- Holds a small air pump in a table unit and keeps its shake out of the plastic case.
- Datum: the motor's axis, at the middle of the grip.
- Motor: round, 24.4 mm across, smooth. The wider pump head begins 9 mm to one side, and the motor runs on 22 mm to the other. Pump and motor weigh 64 g.
- Case: two screw bosses, 20.5 mm either side of the axis, their tops 1.2 mm below it. Each has a collar 4.8 mm across and 2 mm high, on which a 7 mm washer is screwed down hard.
- The case's floor lies 16.6 mm below the axis and must not be touched.
- Warm motor, running for two hours at a time; drops of 500 mm.
- 30,000 a year.

Any hard path from motor to case would carry the noise, so the whole mount is one piece of rubber. EPDM stands the motor's warmth.

The bore is 22.8 mm for a 24.4 mm motor. That 7 % stretch grips it with no clamp or glue. The sleeve is 18 mm long, so one end rests against the pump head. With a 2.4 mm wall it is about 29 mm across once fitted, which leaves some 2 mm over the floor.

Two ears lie level with the axis, so the motor's twist loads them evenly. They are 10 mm wide and 2.4 mm thick, with 4.8 mm holes for the collars. The collars are 41 mm apart, but the holes are moulded 39.7 mm apart, because the motor makes the sleeve about 1.3 mm wider and so carries the holes out to the collars. Moulded at 41 mm, each hole would end some 0.7 mm too far out, and rubber caught on top of a collar would keep the washer off it. The washer stops on the 2 mm collar and squeezes the ear by 0.4 mm, or 17 %, however hard the screw is driven. The rubber is held but not crushed.

It is pressed round a mandrel, in a mould that parts through the ears.

The part in CadQuery (millimetres):

```python
"""Pump sleeve."""

import cadquery as cq

MOTOR_D = 24.4
SLEEVE_L, SLEEVE_T, SLEEVE_GRIP, EAR_SPAN, EAR_W, EAR_T = 18, 2.4, 0.8, 39.7, 10, 2.4  # the motor spreads the ears' holes to the collars' 41
EAR_COLLAR_D = 4.8

ears = (
    cq.Workplane("XY")
    .slot2D(EAR_SPAN + EAR_W, EAR_W, 90)
    .pushPoints([(0, EAR_SPAN / 2), (0, -EAR_SPAN / 2)])
    .circle(EAR_COLLAR_D / 2)
    .extrude(EAR_T / 2, both=True)
)
bore = cq.Workplane("YZ").circle(MOTOR_D / 2 - SLEEVE_GRIP).extrude(SLEEVE_L / 2, both=True)

sleeve = (
    cq.Workplane("YZ")
    .circle(MOTOR_D / 2 - SLEEVE_GRIP + SLEEVE_T)
    .extrude(SLEEVE_L / 2, both=True)
    .union(ears)
    .cut(bore)
)

result = sleeve
```
